A servo rotor needs a place at each end where balancing putty can be added. Two of these parts go on each rotor, 40,000 a year.

- Seat: a ground steel shaft, 22.03 mm in diameter.
- One face lies against the rotor core. The core is 39.6 mm in diameter, with permanent magnets round it out to 47.7 mm.
- At the front, the other face meets a shaft collar 25 mm in diameter, which must not cover the putty.
- The finished rotor passes through a 49 mm bore.
- The part must not short-circuit the magnets' ends.
- It must stay tight at 6,000 rpm and 100 °C, without a key.

The ring overlaps the magnets' ends, so steel would short their flux. Aluminium 5052 doesn't, and it stamps well.

Ten 4 mm holes on a radius of 16.5 mm take the putty, about 33 mm³ each. Their inner edges lie 14.5 mm from the axis, outside the collar's 12.5 mm. Holes keep the putty from flying outward, as a smear on a face could. The outside is 44 mm, which passes the 49 mm bore easily; the thickness is 2.66 mm.

The fit decides the bore. Aluminium grows more than the shaft, by about 0.02 mm on this diameter over 80 K. A bore of 21.97 mm gives 0.06 mm of interference cold and leaves some 0.04 mm hot. A punched edge isn't accurate enough for that, so the bore is reamed after blanking. The ring is warmed to go on.

CAD program (CadQuery, mm):

```python
"""Balance ring."""

import cadquery as cq

POLES = 10
BALANCE_D, BALANCE_T, BALANCE_HOLE_D, BALANCE_HOLE_R = 44, 2.66, 4, 16.5
BALANCE_BORE = 21.97  # the aluminium rings go on warmed, and stay tight on the hot rotor

result = (
    cq.Workplane("XY")
    .circle(BALANCE_D / 2)
    .circle(BALANCE_BORE / 2)
    .polarArray(BALANCE_HOLE_R, 0, 360, POLES)
    .circle(BALANCE_HOLE_D / 2)
    .extrude(BALANCE_T)
)
```
